- Driven roller of a hand-cranked fluting machine. It meshes with a second roller to press pleats 3.5 to 4.5 mm apart into damp, starched strips up to 125 mm wide.
- Datum: middle of the flutes, x towards the crank.
- Partner: matching flutes, parallel axis 30.5 mm above, 0.2 mm of cloth between.
- Left support: fixed stud, 17.7 mm across, reaching 5 mm in from a face at x = -73.6.
- Right support: 23 mm plain bearing from x = 80.6 to 97.
- Crank: 23 mm hub from x = 98 to 116. Its M6 radial screw at x = 107 has a dog point 3.95 mm across and 2.3 mm long; the screw's shoulder seats 11 mm from the axis.
- Heat: a loose 16 mm rod, put in from the crank end; about 150 °C.
- Loads: 13.4 Nm from the crank, 330 N at the right bearing.
- The shop can't cut flutes. 3,000 a year.

Since the shop can't cut flutes, the roller starts as drawn fluted C360 brass. The ends are turned and bored, a flat is milled and the piece is polished.

Twenty-four flutes give π × 30.5 / 24 = 4.0 mm of pitch. They are 2.2 mm deep, with crests of R0.7 and roots of R0.9; the difference is the cloth's 0.2 mm. The flutes are 146 mm long with bevelled ends, which leaves 142 mm at full depth.

The journal is 22.7 mm, 0.3 under its bearing, and lies well below the 28.1 mm root circle, so turning it removes the flutes completely. The crank's seat is a closer 22.95 mm. A 26 mm collar takes end thrust at the right bearing.

The bore is 17 mm, so the rod stays loose when hot. At the screw, the flat leaves a 2.5 mm wall, drilled through at 4 mm. The 2.3 mm dog stops short of the bore and can't catch the rod.

The model, in CadQuery:

```python
"""Lower roller, built upright: z here is the brief's x, from the middle of the flutes towards the crank."""

from math import acos, atan2, cos, pi, sin
import cadquery as cq

BEARING_PLAY = 0.3
CLOSE = 0.05
FLUTES = 24
ROLLER_D = 32.5
FLUTE_DEPTH, CREST_R, ROOT_R = 2.2, 0.7, 0.9  # in mesh they leave an even 0.2 for the cloth
FLUTE_END, FLUTE_BEVEL, COLLAR_D, SHOULDER, JOURNAL_D = 73, 2, 26, 80, 23
RIGHT_END = 116
BORE_D = 17
MOUTH = 0.8
STUD_D = 18
SEAT_L = 7
FLAT_AT = 11
FLAT_W = 8
DOG_D = 4
CRANK_AT = 98
SET_X = 9


def turned(*corners):
    """A round piece about z, from its half section (radius, z)."""
    return cq.Workplane("XZ").polyline(corners).close().revolve(360, (0, 0, 0), (0, 1, 0))


def polar(radius, angle):
    return radius * cos(angle), radius * sin(angle)


def fluted(low_end, high_end):
    """Round crests and round roots, joined by short straight flanks."""
    half = pi / FLUTES
    crest = cq.Vector(ROLLER_D / 2 - CREST_R, 0)
    root = cq.Vector(*polar(ROLLER_D / 2 - FLUTE_DEPTH + ROOT_R, half))
    link = root - crest
    lean = atan2(link.y, link.x) - acos((CREST_R + ROOT_R) / link.Length)
    normal = cq.Vector(*polar(1, lean))
    high, low = crest + normal * CREST_R, root - normal * ROOT_R
    high_r, high_at = high.Length, atan2(high.y, high.x)
    low_r, low_at = low.Length, atan2(low.y, low.x)

    section = cq.Workplane("XY", origin=(0, 0, low_end)).moveTo(*polar(high_r, -high_at))
    for k in range(FLUTES):
        turn = 2 * half * k
        section = (
            section
            .threePointArc(polar(ROLLER_D / 2, turn), polar(high_r, turn + high_at))
            .lineTo(*polar(low_r, turn + low_at))
            .threePointArc(
                polar(ROLLER_D / 2 - FLUTE_DEPTH, turn + half),
                polar(low_r, turn + 2 * half - low_at),
            )
            .lineTo(*polar(high_r, turn + 2 * half - high_at))
        )
    return section.close().extrude(high_end - low_end)


journal, neck = (JOURNAL_D - CLOSE) / 2, (JOURNAL_D - BEARING_PLAY) / 2
face, rim = ROLLER_D / 2 - FLUTE_BEVEL, FLUTE_END - FLUTE_BEVEL - 1

# Fluted barrel, bevelled at both ends
barrel = fluted(-FLUTE_END, FLUTE_END).intersect(
    turned(
        (0, -FLUTE_END),
        (face, -FLUTE_END),
        (ROLLER_D / 2 + 1, -rim),
        (ROLLER_D / 2 + 1, rim),
        (face, FLUTE_END),
        (0, FLUTE_END),
    )
)

# Collar, bearing neck and crank seat
shaft = turned(
    (0, RIGHT_END),
    (journal - 0.5, RIGHT_END),
    (journal, RIGHT_END - 0.5),
    (journal, CRANK_AT + 0.5),
    (neck, CRANK_AT),
    (neck, SHOULDER),
    (COLLAR_D / 2, SHOULDER),
    (COLLAR_D / 2, 0),
    (0, 0),
)

# Bore with its chamfered mouth, and the stud seat at the other end
roller = barrel.union(shaft).faces(">Z").workplane().hole(BORE_D)
roller = roller.faces(">Z").edges(cq.selectors.RadiusNthSelector(0)).chamfer(MOUTH)
roller = roller.faces("<Z").workplane().hole(STUD_D, SEAT_L)

# Flat and dog hole for the crank's set screw
flat = cq.Workplane("XY", origin=(-10, -15, CRANK_AT + SET_X - FLAT_W / 2)).box(
    20, 15 - FLAT_AT, FLAT_W, centered=False
)
dog = cq.Workplane("XZ", origin=(0, -FLAT_AT, CRANK_AT + SET_X)).circle(DOG_D / 2).extrude(-5)

result = roller.cut(flat).cut(dog)
```
